Small locks keep the side rails of a toy car from sliding off the deck. At each lock a deck tab, 12 mm wide and 3 mm thick, sticks out past the rail, and a slot 7 mm long and 3 mm wide goes down through it, flush with the rail's outer face. The lock carries no weight and only stops the rail when a wheel is knocked sideways. A child must be able to press it in from above with a thumb, and get it out again to change the drive band. There is free space above and below the tab. Each car has four, so 120,000 are needed a year.

The slot asks for a flat stem 3 mm thick, and a T cut by laser from 3 mm plywood gives stem and head in one piece.

The head is 12 mm wide, as wide as the tab, and 4.5 mm high, enough to take between finger and thumb. Its upper corners are rounded to 0.6 mm. The shoulders stop it on the tab.

The stem is 6.8 mm wide, and a rounded node on each edge bites 0.1 mm into the slot's end. The nodes sit halfway through the tab's thickness, so they grip when the key is home.

At 5.5 mm the stem is longer than the tab is thick. The first 3 mm are straight and fill the slot. The last 2.5 mm narrow by 0.6 mm on each edge, which guides the key in, and they stand out below, where a finger can push it back up.

The model, in CadQuery:

```python
"""Key."""

import cadquery as cq

PLY = 3
TENON_PLAY = 0.1  # at each end of a tenon; a mortise is as wide as the sheet is thick
NODE_R, NODE_BITE = 0.5, 0.1  # a crush node on each end holds a tenon, and a thumb presses it home with 20 to 45 N
LEAD_IN = 0.5  # chamfer on a tenon's end
NIB_W, NIB_H = 0.5, 0.15  # what is left of a bridge that held a plate in the kit's sheet
TAB_W = 12
KEY_H, KEY_STEM_W, KEY_R = 4.5, 7, 0.6
KEY_STEM_L, KEY_TAPER = 5.5, 0.6


def nib():
    """Stands across an edge that runs along x."""
    return cq.Workplane("XY").box(NIB_W, 2 * NIB_H, PLY, centered=(True, True, False))


def tenon(length, height, taper=(LEAD_IN, LEAD_IN)):
    """Stands on y = 0, for a mortise of that length. taper: how far each edge draws in at the end, and over what length."""
    half = length / 2 - TENON_PLAY
    edge = [(half, 0), (half, height - taper[1]), (half - taper[0], height)]
    node_x = length / 2 + NODE_BITE - NODE_R
    return (
        cq.Workplane("XY")
        .polyline(edge + [(-x, y) for x, y in reversed(edge)])
        .close()
        .extrude(PLY)
        .pushPoints([(-node_x, PLY / 2), (node_x, PLY / 2)])
        .circle(NODE_R)
        .extrude(PLY)
    )


stem = tenon(KEY_STEM_W, KEY_STEM_L, taper=(KEY_TAPER, KEY_STEM_L - PLY))

key = (
    cq.Workplane("XY")
    .box(TAB_W, KEY_H, PLY, centered=(True, False, False))
    .edges("|Z and >Y")
    .fillet(KEY_R)
    .union(stem.rotate((0, 0, 0), (0, 0, 1), 180))
    .union(nib().translate((0, KEY_H, 0)))
    .union(nib().translate((0, -KEY_STEM_L, 0)))
)

result = key
```
